A mobile robot backs onto its dock and charges through two of these contacts, 300 a year in all.
- Holder: an insulating block 19 mm thick with an 8 mm bore. Its outer face is the datum.
- Skin: the robot's outer skin lies about 7.4 mm outside the datum and has a 26 mm hole round the contact. The contact must stand proud of it.
- Dock: a sprung pin with a 4 mm tip arrives within 8 mm of the centre in any direction.
- Lead: joined at the block's inner side by an M5 screw with a 10 mm washer, and removable.
- Current: up to 10 A, indoors, with several dockings a day.

Every feature is round, so the contact is turned from C360 brass bar, which cuts freely and conducts well. Nickel, 6 µm thick, keeps the face from tarnishing.

The head is 24 mm across with a 1 mm chamfer. That leaves a 22 mm flat, so a 4 mm tip still lands fully on it 9 mm off centre. The head clears the 26 mm hole, by about 0.5 mm at the tightest place, as the skin is curved. At 10 mm high it stands about 2.6 mm proud of the skin.

The 7.9 mm shank runs the full 19 mm through the block, so the screw clamps the lead on brass and not on plastic alone. An M5 thread, 11 mm deep, enters from that end. Round it about 29 mm² of brass remains: 10 A makes 0.34 A/mm², which gives no heat to speak of.

The model, in CadQuery:

```python
"""Charging contact."""

import cadquery as cq

LEAD_IN = 0.3
CONTACT = (24, 10)
CONTACT_SHANK = 7.9
CONTACT_BLOCK = (222, 241, 90, 38)  # from and to x, width, height
PITCHES = {2: 0.4, 2.5: 0.45, 3: 0.5, 4: 0.7, 5: 0.8, 6: 1, 8: 1.25, 12: 1.75}


def tapped(z, m, thread):
    pitch = PITCHES[m]
    start = cq.Workplane("XY", origin=(0, 0, z))
    drill = start.circle((m - pitch) / 2).extrude(thread + 3 * pitch)
    return drill.union(start.circle(m / 2).extrude(thread))


def charging_contact():
    """The shank passes through the block, so that the screw clamps its lead on brass."""
    end = CONTACT_BLOCK[0] - CONTACT_BLOCK[1]
    head = (
        cq.Workplane("XY")
        .circle(CONTACT[0] / 2)
        .extrude(CONTACT[1])
        .faces("<Z")
        .edges()
        .chamfer(LEAD_IN)
        .faces(">Z")
        .edges()
        .chamfer(1)
    )
    shank = (
        cq.Workplane("XY", origin=(0, 0, end))
        .circle(CONTACT_SHANK / 2)
        .extrude(-end)
        .faces("<Z")
        .edges()
        .chamfer(LEAD_IN)
    )
    return head.union(shank).cut(tapped(end, 5, 11))


result = charging_contact()
```
